A 1.2 kg battery, nominally 180 mm long but between 177 and 185 mm from one supplier to the next, lies lengthwise on the floor of a catapult-launched drone between two upright stops 193 mm apart. One of these parts goes at each end to take up the difference and soften the jolt, which reaches 15 g, or 177 N; the smaller stop is 40 mm wide and rises 16 mm above the floor. Service staff should be able to shift them to trim the balance, and 300 are needed a year for −20 to +40 °C.

The gap left at each end varies from 4 to 8 mm, so the part must be soft and as thick as the widest gap. I take closed-cell foam, which does not soak up damp, 8 mm thick.

The shortest pack just touches both pads. A 180 mm pack squeezes each by 1.5 mm, and a 185 mm pack by half. With both pads at one end the pack moves about 6 mm, which trims the balance. The other end then lies on the bare stop and takes its jolt unsoftened, though with no gap in which to gather speed.

The face is 40 × 16 mm, the whole of the smaller stop, so no foam hangs over an edge. The jolt puts 177 / 640 = 0.28 MPa on it. The foam gives further under that, but the hard stop behind it ends the travel.

It is a flat rectangle with 2 mm corners, laser-cut from sheet, so a replacement costs almost nothing. The shortest pack does not grip the pads, so each is stuck on with thin double-sided tape, and peels off to be shifted. Hook-and-loop tape is about 2.5 mm thick when closed, and would leave the foam only 1.5 mm beside the longest pack.

CAD program (build123d, mm):

```python
"""Battery pad."""

from build123d import *

BATTERY_PAD = (40, 16, 8)


def about(middle, width):
    return middle - width / 2, middle + width / 2


def pad(x, y, radius=0, mode=Mode.ADD):
    """Sketches a rectangle between two values on each axis."""
    with Locations((sum(x) / 2, sum(y) / 2)):
        width, height = abs(x[1] - x[0]), abs(y[1] - y[0])
        RectangleRounded(width, height, radius, mode=mode) if radius else Rectangle(width, height, mode=mode)


with BuildPart() as cushion:
    with BuildSketch():
        pad(about(0, BATTERY_PAD[0]), (0, BATTERY_PAD[1]), 2)
    extrude(amount=BATTERY_PAD[2])

result = cushion.part
```
